A blower's 280 mm wheel goes into its welded scroll housing from the front, through this wall, which then carries the inlet ring: 320 mm across, with four 4.2 mm tapping screws on a 306 mm circle. With the wheel's axis as datum, the rolled wall behind it has its inner faces 206 mm to the right, 188 below, 170 to the left and 152 above, rounded to 159 mm at the upper left; an outlet flange lies on the housing's top at 172 and a cradle carries it from below, with 371 mm at most between the two. Air inside reaches 700 Pa, the surroundings are dry room air at 18 to 26 °C, and 800 housings are welded a year.

What sets this plate is the order of assembly: the housing is welded first, and motor and wheel go in afterwards. Its eye is therefore 288 mm, 4 mm larger than the wheel all round, and the 320 mm inlet ring covers it again with a 16 mm overlap.

The ring's screws cut their own thread in four 3.2 mm holes, with 7.4 mm of metal between each hole and the eye. No nuts are needed inside the scroll.

I cut it flat from 1.5 mm DC01 steel and paint it with the housing. It carries no motor, and 700 Pa on the whole outline would be just 700 x 0.392 x 0.368 = 101 N.

The plate is 392 x 368 mm. It overlaps the rolled wall by about 7 mm at the sides and below for an outside weld, follows it round the upper left corner with a 159 mm radius, and ends straight at top and bottom, where flange and cradle are welded on.

The model, in CadQuery:

```python
"""Scroll front."""

import math
import cadquery as cq

STOUT = 1.5
PILOT = 3.2


def circle(d, count, start=45):
    return [(d / 2 * math.cos(a), d / 2 * math.sin(a)) for a in (math.radians(start + 360 * k / count) for k in range(count))]


SCROLL_SIDES = (206, 188, 170, 152)  # axis to the wrap: outlet side, bottom, far side, top
SCROLL_RADII = (195, 177, 159, 10)  # the last is the tongue
SCROLL_RIM = 8
OUTLET_Y = 172
SCROLL_MID = (SCROLL_SIDES[0] - SCROLL_SIDES[2]) / 2
SCROLL_FOOT = SCROLL_SIDES[1] + SCROLL_RIM
SCROLL_EYE = 288  # lets the impeller in
INLET_SCREWS = circle(306, 4)


def scroll_plate(t, z):
    right, _, left, _ = SCROLL_SIDES
    return (
        cq.Workplane("XY", origin=(0, 0, z))
        .center(SCROLL_MID, (OUTLET_Y - SCROLL_FOOT) / 2)
        .rect(left + right + 2 * SCROLL_RIM, OUTLET_Y + SCROLL_FOOT)
        .extrude(t)
        .edges("|Z").edges("<X").edges(">Y")
        .fillet(SCROLL_RADII[2])
    )


front = (
    scroll_plate(STOUT, 0)
    .faces(">Z").workplane(origin=(0, 0, 0))
    .hole(SCROLL_EYE)
    .pushPoints(INLET_SCREWS)
    .hole(PILOT)
)

result = front
```
